The steered wheels of a 1:50 truck model turn on upright pivots. This piece closes the front axle from below and carries their lower ends.

Datum: midway between the pivots, on the floor; x rearward, z up, in mm.
- Pivots: 2 mm, at y ±15.3, from a shoulder at z 7.4 down to z 4.9.
- Frame: two bosses end at z 7.2, at x 0, y ±7.6, for 1.7 mm screws from below.
- Tie rod: underside at z 7.3, 1.5 thick, centred on x 6. It has an opening from x 4.3 to 7.3 and y ±3.25. It moves sideways, and up to 0.45 forward.
- Stop the tie rod after 2.25 mm each way, against 6 N.
- Keep it from dropping, and keep the wheels where they are left.
- Indoor use; 10,000 a year.

This beam is die-cast zinc with one flat parting on its top face, so every recess draws upwards. It is 4 mm wide and 1.5 mm thick, with a 2 mm clearance hole under each boss.

At the ends it deepens to 2.5 mm, which hides the pivots' tips. Each end has a 2.2 mm bearing hole below a gland 3.64 mm across and 1.3 mm deep. A bought 2 × 1 O-ring fits there. The radial gap is 0.82 mm, so the ring is squeezed by about 18% and gives the friction that holds the wheels.

A shelf reaches 8 mm rearward under the tie rod. A 2 mm peg stands on it at x 5.8, inside the rod's opening: 3.25 less the peg's 1 mm radius leaves the 2.25 mm of travel. With 6 N about 0.85 mm above the shelf, the peg bends at 6.5 MPa, which is little for zinc.

The model, in CadQuery:

```python
"""Axle beam. Lower half of the front axle, with glands for the friction rings, a shelf under the tie rod and the peg that stops it.

The origin is on the floor, 121.5 mm behind the brief's datum, so the pivots are at x -121.5.
"""

import cadquery as cq

SIDES = LEFT, RIGHT = -1, 1
PLATE = 1.5
PLAY = 0.2
SEAT = 0.04  # allowance for paint, on the gland's diameter
RING_BORE = 2
RING_GAP = 0.8
RING_GROOVE = 1.3
SCREW_CLEAR = 2
TRUCK_TYRE = 21.6
TRUCK_Z = TRUCK_TYRE / 2
RAIL_Y = (6.7, 8.5)
FRONT_X = -121.5
KNUCKLE_Y = 15.3
KNUCKLE_HALF = 3.4
KNUCKLE_PIN = RING_BORE
STEER_ARM = 6
STOP_PEG = 2
KNUCKLE_REACH = 2.5
BEAM_TOP = TRUCK_Z - KNUCKLE_HALF - PLAY
BEAM_SCREWS = [(FRONT_X, s * sum(RAIL_Y) / 2) for s in SIDES]


def down(x=0):
    """A workplane on the top of the beam that faces down."""
    return cq.Workplane(cq.Plane(origin=(x, 0, BEAM_TOP), xDir=(1, 0, 0), normal=(0, 0, -1)))


pivots = [(FRONT_X, s * KNUCKLE_Y) for s in SIDES]

beam = down(FRONT_X).rect(4, 2 * KNUCKLE_Y).extrude(PLATE, taper=2)

shelf_length = STEER_ARM + 2
shelf = (
    down(FRONT_X + shelf_length / 2)
    .placeSketch(cq.Sketch().rect(shelf_length, 10).vertices().fillet(1))
    .extrude(PLATE, taper=2)
)

bosses = down().pushPoints(pivots).circle(5.1 / 2).extrude(KNUCKLE_REACH, taper=2)

peg = (
    cq.Workplane("XY", origin=(FRONT_X + STEER_ARM - PLAY, 0, BEAM_TOP))
    .circle(STOP_PEG / 2)
    .extrude(2)
)

glands = (
    down()
    .pushPoints(pivots)
    .circle((KNUCKLE_PIN + 2 * RING_GAP + SEAT) / 2)
    .extrude(RING_GROOVE)
)
bores = down().pushPoints(pivots).circle((KNUCKLE_PIN + PLAY) / 2).extrude(KNUCKLE_REACH)
screws = down().pushPoints(BEAM_SCREWS).circle(SCREW_CLEAR / 2).extrude(PLATE)

result = (
    beam.union(shelf)
    .union(bosses)
    .union(peg)
    .cut(glands)
    .cut(bores)
    .cut(screws)
)
```
